The end walls of our small dump bucket are 1.5 mm sheet, too thin for the three studs that each one carries. Design the reinforcement for the inside of one wall.

Measure x from the wall's centre line and z from the ground. The stud tails are 6 mm thick, at (0, 124.5) and (±60, 83.5). The upper stud is pulled up with 100 N, 16 mm outside the wall; the lower two take about 40 N each.

The wall is flat inside to x = ±73. Rivet heads of other pieces occupy it above z = 200 and, along its sloping lower edge, up to z = 41 at x = ±60. Outside, a link lies 0.3 mm off the wall. It hangs from x = 0, its upper eye moving between z = 105 and 71, and swings out toward -x, from 22° off the vertical to 53° as the eye falls, so nothing may stand proud in its path. The link is 9.5 mm wide. Wet concrete slides past the inside. We need 120 a year.

The upper stud is the hard case: 100 N at 16 mm is a moment of 1.6 Nm that tries to tilt it in thin sheet. A 2 mm plate brings the wall to 3.5 mm there and passes the load on over a wide area.

It is DC01 sheet, laser cut, flat, with no tooling. The plate is 118 mm wide and runs from z = 45 to 197.5, between the rivet heads above and below. Ears widen it to 140 mm at the lower studs, which leaves 10 mm of plate outside their centres and still clears the wall's corner bends.

Twenty-two 4 mm rivets hold it, in 4.2 mm holes; the studs get 6.2 mm holes. The pattern is symmetrical except for one rivet at x = 28, z = 53. Its twin at -28 would stand in the link's path when the link swings out.

CAD program (OpenSCAD, mm):

```openscad
/*
Doubler, drawn lying flat: y here is the brief's z, the height above the ground, and z is the plate's thickness.
*/

$fn = 96;

DOUBLER_T = 2;
DOUBLER_X = 59;
DOUBLER_TOP = 197.5;
DOUBLER_EAR_X = 70;  // ears for the lower studs
DOUBLER_EAR_Z = [65, 105, 115];
DOUBLER_FOOT = 45;
CORNER_R = 3;
TOP_CORNER_R = 1;
RIVET = 4;
RIVET_PLAY = 0.2;
COLUMN_X = 49;  // of the doubler's rivets
COLUMN_PITCH = 28;
HIGH_ROW_Z = 187;
LOW_ROW_Z = 53;
COLUMN = [for (i = [0:3]) [COLUMN_X, HIGH_ROW_Z - COLUMN_PITCH * i]];
FIELD_PAIRS = [
    [COLUMN_X / 2, HIGH_ROW_Z],
    COLUMN[0], COLUMN[1], COLUMN[2],
    [18, 149],
    [46, LOW_ROW_Z]
];
PIVOT_PAIRS = [COLUMN[3], [37.5, 85], [59, 97.5], [53.5, 69]];
ODD_RIVETS = [[0, HIGH_ROW_Z], [28, LOW_ROW_Z]];  // none opposite, where the inner link sweeps the wall
TAIL_D = 6;
LATCH_Z = 124.5;
PIVOT_X = 60;
PIVOT_Z = 83.5;
HOLE = RIVET + RIVET_PLAY;
TAIL_HOLE = TAIL_D + RIVET_PLAY;

// Points, followed by their mirror images across x = 0.
function mirrored(half) =
    concat(half, [for (i = [len(half) - 1:-1:0]) [-half[i].x, half[i].y]]);

FIELD_RIVETS = concat(ODD_RIVETS, mirrored(FIELD_PAIRS));
PIVOT_RIVETS = mirrored(PIVOT_PAIRS);
DOUBLER_RIVETS = concat(FIELD_RIVETS, PIVOT_RIVETS);
STUDS = concat([[0, LATCH_Z]], mirrored([[PIVOT_X, PIVOT_Z]]));

low = DOUBLER_EAR_Z[0];
high = DOUBLER_EAR_Z[1];
waist = DOUBLER_EAR_Z[2];
half = [
    [DOUBLER_X, DOUBLER_FOOT],
    [DOUBLER_EAR_X, low],
    [DOUBLER_EAR_X, high],
    [DOUBLER_X, waist],
    [DOUBLER_X, DOUBLER_TOP]
];

module outline() {
    // Outer and inner corners alike
    offset(r = -CORNER_R)
        offset(r = 2 * CORNER_R)
            offset(delta = -CORNER_R)
                polygon(mirrored(half));

    // The top corners are tighter
    offset(r = TOP_CORNER_R)
        offset(delta = -TOP_CORNER_R)
            translate([-DOUBLER_X, HIGH_ROW_Z])
                square([2 * DOUBLER_X, DOUBLER_TOP - HIGH_ROW_Z]);
}

module holes(points, d) {
    for (p = points)
        translate(p)
            circle(d = d);
}

module doubler() {
    linear_extrude(height = DOUBLER_T)
        difference() {
            outline();
            holes(DOUBLER_RIVETS, HOLE);
            holes(STUDS, TAIL_HOLE);
        }
}

doubler();
```
